- Two of these per robot make two levels of electronics above a motor driver; 600 a year. One drawing should serve both levels.
- Datum: the middle of four M4 uprights on a 168 x 96 mm pattern (across x along).
- Lower level, on top: a computer, 140 x 100 mm, 0.75 kg, centred, four M4 screws from below on 120 x 80 mm.
- Lower level, underneath: a camera, 70 g, two M3 screws from above, 44 mm either side of the centreline and 75.3 mm ahead.
- Upper level, on top: a lidar, 200 g, four M3 screws from below on a 40 mm square, centred 24 mm ahead.
- Room: the front panel's inside is 88.8 mm ahead; cables climb 100 mm either side.
- Dry, closed space.

Both levels stand on the same four uprights, and their units need different holes, so I put all the holes in one plate. The two closest centres are 25 mm apart, so no hole weakens another, and the shop keeps one part instead of two.

The plate is laser cut from 2 mm DC01 and zinc plated; it has no folds. The load is under 1 kg per level.

The outline is 184 x 142 mm with 6 mm corners. It reaches 8 mm past the uprights' centres at the sides and the back, which leaves 8 mm to the cables on each side. At the front it runs on to 86 mm, because the camera's screws sit at 75.3 mm. That leaves 9 mm of metal ahead of their holes and 2.8 mm to the front panel.

Holes are 4.5 mm for M4 and 3.4 mm for M3, which takes up the tolerance of the bought units.

The part in CadQuery (millimetres):

```python
"""Stack plate. One plate for both levels: the lower carries the computer and the depth camera, the upper the lidar."""

import cadquery as cq

SKIN = 1.2  # thickness of the front panel
BRACKET = 2
CLEAR = {3: 3.4, 4: 4.5, 6: 6.6}  # clearance holes
END = 288
END_IN = END - SKIN
STACK_Y = 198
STACK_POSTS = (168, 96)
STACK_PLATE_W, STACK_PLATE_Y = 184, (-56, 86)
COMPUTER_SCREWS = (120, 80)
LIDAR_Y = 222
LIDAR_SCREWS = 40
DEPTH_CAMERA, DEPTH_SCREWS, DEPTH_GAP = (100, 24, 20), 88, 1.5
DEPTH_Y = END_IN - DEPTH_GAP - DEPTH_CAMERA[1] / 2
SIDES = (-1, 1)


def grid(across, along, x=0, y=0):
    return [(x + i * across / 2, y + k * along / 2) for i in SIDES for k in SIDES]


small = grid(LIDAR_SCREWS, LIDAR_SCREWS, y=LIDAR_Y - STACK_Y) + [(s * DEPTH_SCREWS / 2, DEPTH_Y - STACK_Y) for s in SIDES]

plate = (
    cq.Workplane("XY")
    .pushPoints([(0, sum(STACK_PLATE_Y) / 2)])
    .rect(STACK_PLATE_W, STACK_PLATE_Y[1] - STACK_PLATE_Y[0])
    .extrude(BRACKET)
    .edges("|Z")
    .fillet(6)
)
plate = (
    plate.union(cq.Workplane("XY")) if False else plate
)
plate = plate.cut(
    cq.Workplane("XY")
    .pushPoints(grid(*STACK_POSTS) + grid(*COMPUTER_SCREWS))
    .circle(CLEAR[4] / 2)
    .extrude(BRACKET)
)
plate = plate.cut(cq.Workplane("XY").pushPoints(small).circle(CLEAR[3] / 2).extrude(BRACKET))

result = plate
```
